Between the first and last gears of a toy's gearbox we need one that slows the drive twice. It turns on a fixed 2 mm steel pin. Heights are from the case's boss at the foot of that pin; the lid's boss comes down to 4.9.

- Driver: a pinion of 8 teeth, module 0.5, shifted out 0.35 module, 9.9 mm away, from height 2.4 to 8.7. Our gear must turn at a quarter of its speed.
- Driven: a gear of 30 teeth, module 0.5, shifted in 0.35 module, 9.65 mm away, from height 0.1 to 2.4. It must turn at three tenths of our speed.

Both centres are set 0.1 close to allow for play on the pins. The driven gear sees 36 mN·m at stall; our gear runs at 667 rpm in grease. Make 200,000 a year.

The ratios give 32 teeth for the wheel and 9 for the pinion. I mould both as one piece in acetal, so no joint has to carry torque between them.

The pinion sits below and is 2.6 mm long. It covers the driven gear's full 2.3 mm, and the wheel above starts clear of that gear's top. The wheel is 1.9 mm thick. Together they make 4.5 mm, which leaves 0.4 mm of end play between the bosses.

At stall the driven gear's teeth take 36 / 7.5 = 4.8 N. On 2.3 mm of face at module 0.5, with a form factor of about 0.3, that is some 14 MPa, light work for acetal.

The pinion is shifted out 0.35 module and the wheel in by as much, to match their mates. The bore is 2.15 mm, free on the pin with room for grease.

The model, in build123d:

```python
"""Middle gear."""

import math
from build123d import *

RUN_BORE = 2.15
MODULE = 0.5
BACKLASH = 0.06
SHIFT = 0.35
MIDDLE_TEETH = 32
MIDDLE_PINION_TEETH = 9


def involute(angle):
    return math.tan(angle) - angle


def half_tooth(teeth, shift, radius):
    """Half the angle that a tooth of 20 degrees takes up at that radius."""
    pressure = math.radians(20)
    base = MODULE * teeth / 2 * math.cos(pressure)
    thickness = MODULE * (math.pi / 2 + 2 * shift * math.tan(pressure)) - BACKLASH
    return thickness / (MODULE * teeth) + involute(pressure) - involute(math.acos(min(base / radius, 1)))


def toothed(teeth, flank):
    """The outline of a gear from three points (radius, angle) of its flank, root to tip."""
    def at(k, way, i):
        radius, angle = flank[i]
        return Vector(radius, 0).rotate(Axis.Z, 360 * k / teeth + way * math.degrees(angle))
    edges = []
    for k in range(teeth):
        edges += [Edge.make_three_point_arc(*(at(k, -1, i) for i in (0, 1, 2))), Edge.make_line(at(k, -1, 2), at(k, 1, 2)),
                  Edge.make_three_point_arc(*(at(k, 1, i) for i in (2, 1, 0))), Edge.make_line(at(k, 1, 0), at(k + 1, -1, 0))]
    return Face(Wire(edges))


def spur(teeth):
    """Pinions are shifted out and stubbed, wheels shifted in as far."""
    shift, addendum = (SHIFT, 0.75) if teeth < 17 else (-SHIFT, 1)
    pitch = MODULE * teeth / 2
    root, tip = pitch + MODULE * (shift - 1.4), pitch + MODULE * (shift + addendum)
    return toothed(teeth, [(r, half_tooth(teeth, shift, r)) for r in (root, (root + 2 * tip) / 3, tip)])


with BuildPart() as gear:
    extrude(spur(MIDDLE_PINION_TEETH), 2.6, dir=(0, 0, 1))
    with BuildSketch(Plane.XY.offset(2.6)):
        add(spur(MIDDLE_TEETH))
    extrude(amount=1.9)
    Hole(RUN_BORE / 2)

result = gear.part
```
